Service door for the electrical bay of a machine cabinet; 150 a year. Datum: the vertical pivot axis near the right edge, and the floor.

The opening runs from 23 mm right of the axis to 335 mm left of it, and from 120 to 574 mm high. The panel's front face is 13.9 mm ahead of the axis, and the door must lie flush with it. Two fixed bolts with 8 mm shoulders form the pivots. The lower shoulder stands from 110 to 126 mm, the upper from 563 to 579, and a spacer under the door tops out at 123.5. The door swings 117°.

A 40 N magnet on the left post has its face 10.1 mm behind the axis, 325 to 339 mm left of it, at heights 378 to 422. A bought pull snaps into a 26 × 110 mm opening in sheet up to 2 mm. The door needs an M5 earth terminal near the pivots. Oily hands, coolant mist.

A tray with four bent edges gives everything from one sheet: stiffness, pivot lugs and a keeper for the magnet. It is 1.9 mm DC01, laser-cut, bent and powder coated, masked at the earth terminal. The corners stay open, so nothing is welded.

The face is 350 × 447.5 mm, which leaves 3 to 5 mm round the opening. The tray is 24 mm deep, so the left flange ends exactly at the magnet's face. Its plain edge would be too narrow a keeper: it would meet 1.9 of the magnet's 14 mm, and hold only a small part of its 40 N. So a lip is bent inward from that edge, 18 mm wide and from 375 to 425 mm high, with its back 24 mm behind the door's face. That needs steel. Slots of 2 mm beside the lip keep its bend from tearing the flange, and it is bent before the flange is.

The lip's flat is 14.2 mm wide, but starts 328.2 mm left of the axis, so the magnet in its present place would meet only 3.2 mm of it. The catch's designer is therefore asked to move the magnet 11 mm toward the pivots, to 314 to 328 mm left of the axis, with an 11 mm spacer on the post and M4 × 35 screws in place of M4 × 25. Then its whole face lies on the flat; the coat still costs some of the 40 N.

Top and bottom flanges have 8.3 mm holes on the axis, 18 mm from the right edge. That distance decides whether the door opens at all: with its bent edge the front corner sweeps 21.2 mm, and the opening's edge is 23 away.

The pull's opening is centred 55 mm from the free edge. The earth stud goes through the right flange, close to the pivots, so its lead hardly moves.

The part in CadQuery (millimetres):

```python
"""Door. Face down on z = 0: y is minus the height above the floor, and the pivot axis lies at x = 1484, z = 13.9."""

import cadquery as cq

STUD_HOLE = 5
SHEET = 1.9
BEND = 2 * SHEET

FRONT = 22
DOOR = (1152, 1502, 123.5, 571)
DOOR_DEPTH = 24
DOOR_PIVOT = (1484, 34)
DOOR_PULL = (1207, 382, 26, 110)
PIVOT_BOLT = (8, 16, 6)
DOOR_EARTH = (DOOR_PIVOT[1], 300)
CATCH_LIP, LIP_RELIEF = (18, 375, 425), 2  # the magnet's keeper: width, and its lower and upper end; slots beside its bend, so wide and so far past it


def channel(width, length, depth):
    """A sheet on z = 0 with two flanges up, along y, to these outer sizes."""
    centered = (True, True, False)
    outer = cq.Workplane().box(width, length, depth, centered=centered).edges("|Y and <Z").fillet(BEND)
    inner = cq.Workplane().box(width - 2 * SHEET, length, depth, centered=centered).edges("|Y and <Z").fillet(SHEET)
    return outer.cut(inner.translate((0, 0, SHEET)))


def tray(u0, u1, v0, v1, depth):
    """A sheet on z = 0 with four flanges up, to these outer sizes."""
    sides = channel(u1 - u0, v1 - v0 - 2 * BEND, depth)
    ends = channel(v1 - v0, u1 - u0 - 2 * BEND, depth).rotate((0, 0, 0), (0, 0, 1), 90)
    return sides.union(ends).translate(((u0 + u1) / 2, (v0 + v1) / 2, 0))


x0, x1, z0, z1 = DOOR
x, z, width, height = DOOR_PULL
lip_width, low, high = CATCH_LIP
lip_bend = DOOR_DEPTH - BEND  # where the lip's bend begins on the left flange

lip = (
    cq.Workplane("XZ", origin=(0, -low, 0))
    .moveTo(x0, lip_bend - LIP_RELIEF)
    .lineTo(x0, lip_bend)
    .tangentArcPoint((x0 + BEND, DOOR_DEPTH), relative=False)
    .lineTo(x0 + lip_width, DOOR_DEPTH)
    .lineTo(x0 + lip_width, DOOR_DEPTH - SHEET)
    .lineTo(x0 + BEND, DOOR_DEPTH - SHEET)
    .tangentArcPoint((x0 + SHEET, lip_bend), relative=False)
    .lineTo(x0 + SHEET, lip_bend - LIP_RELIEF)
    .close()
    .extrude(high - low)
)
relief = cq.Workplane(origin=(x0, -high - LIP_RELIEF, lip_bend - LIP_RELIEF)).box(
    SHEET, high - low + 2 * LIP_RELIEF, DOOR_DEPTH - lip_bend + LIP_RELIEF, centered=False
)
pull = (
    cq.Workplane(origin=(x, -z, 0))
    .box(width, height, SHEET, centered=(True, True, False))
    .edges("|Z")
    .fillet(8)
)
pivot_holes = (
    cq.Workplane("XZ", origin=(DOOR_PIVOT[0], -z0, DOOR_PIVOT[1] - FRONT + SHEET))
    .circle((PIVOT_BOLT[0] + 0.3) / 2)
    .extrude(z1 - z0)
)
earth_hole = (
    cq.Workplane("YZ", origin=(x1, -DOOR_EARTH[1], DOOR_EARTH[0] - FRONT + SHEET))
    .circle(STUD_HOLE / 2)
    .extrude(-SHEET)
)

door = (
    tray(x0, x1, -z1, -z0, DOOR_DEPTH)
    .cut(relief)
    .union(lip)
    .cut(pull)
    .cut(pivot_holes)
    .cut(earth_hole)
)

result = door
```
